The last chain to each track of a field machine runs in a slanting case on the outside of the body. Design the case's outer wall.

- Datum: the centre of the large chain wheel. The pinion's centre is 450 mm away.
- The chain reaches 87 mm from the wheel's centre and 42 mm from the pinion's.
- To tension the chain, the wheel shifts up to 10 mm either way along the line of centres.
- Two posts on that line, 130 and 340 mm from the datum, are tapped M6 and end level with the wall's inner face.
- A rim of 1.5 mm sheet will be welded on inside the edge, flush with it.
- Boots and stones strike it, and soil must stay out.
- It comes off for greasing. 120 a year; left and right cases are mirror images.

The wheel's travel sets the large end. The chain can reach 87 + 10 = 97 mm from the datum, and the rim takes 1.5 mm, so a radius of 100 leaves a little over 1 mm at full take-up. The pinion's end has a radius of 78 mm. Straight tangents join the two, which makes the rim one simple band with no inside corners.

The wall is flat 2 mm DC01, laser-cut. The welded rim stiffens its edge and the two posts hold its middle, so it needs no pressed ribs. Two 6.6 mm holes on the centre line are its only holes, and two screws free the whole cover for greasing.

With nothing folded and both holes on the axis of symmetry, the blank can be turned over, so one part serves left and right.

CAD program (OpenSCAD, mm):

```openscad
/*
Chain case lid.

The datum, the large wheel's centre, lies at x = -190, y = 146.6; the line of centres rises from there at 50 degrees to x.
*/

$fn = 360;

eps = 0.1;

function polar(start, length, angle) = start + length * [cos(angle), sin(angle)];

function pitch_radius(pitch, teeth) = pitch / 2 / sin(180 / teeth);

// The distance between two wheels that a closed chain of so many links asks for.
function centres(pitch, links, teeth, radii, steps = 6) =
    steps == 0
        ? (links - (teeth[0] + teeth[1]) / 2) * pitch / 2
        : let (a = asin((radii[0] - radii[1]) / centres(pitch, links, teeth, radii, steps - 1)))
          (links - (teeth[0] + teeth[1]) / 2 - (teeth[0] - teeth[1]) * a / 180) * pitch / 2 / cos(a);

function chain_centres(pitch, links, teeth) =
    centres(pitch, links, teeth, [for (n = teeth) pitch_radius(pitch, n)]);

CLEAR = 6.6;  // M6
CHAIN_PITCH = 19.05;  // ISO 606, 12B
FINAL_LINKS = 66;
FINAL_TEETH = [26, 11];  // final wheel, final pinion

TRACK_PITCH = 72;
TRACK_TEETH = 10;
// rubber inside and outside the cords, lug height
TRACK_IN = 8;
TRACK_OUT = 12;
LUG_H = 20;
DRIVE_R = TRACK_PITCH * TRACK_TEETH / 2 / PI;
RUNWAY = LUG_H + TRACK_OUT + TRACK_IN;  // the track's inner face, above the ground
DRIVE = [-190, RUNWAY - TRACK_IN + DRIVE_R];

CASE_SLANT = 50;
FINAL_CENTRES = chain_centres(CHAIN_PITCH, FINAL_LINKS, FINAL_TEETH);
COUNTER = polar(DRIVE, FINAL_CENTRES, CASE_SLANT);
CASE_R = [100, 78];
CASE_LID_T = 2;
CASE_POSTS = [for (d = [130, 340]) polar(DRIVE, d, CASE_SLANT)];

// The face inside a band that is laid round the two wheels.
module band(centres, radii) {
    hull()
        for (i = [0, 1])
            translate(centres[i])
                circle(r = radii[i]);
}

difference() {
    linear_extrude(height = CASE_LID_T)
        band([DRIVE, COUNTER], CASE_R);

    for (p = CASE_POSTS)
        translate([p[0], p[1], -eps])
            cylinder(d = CLEAR, h = CASE_LID_T + 2 * eps);
}
```
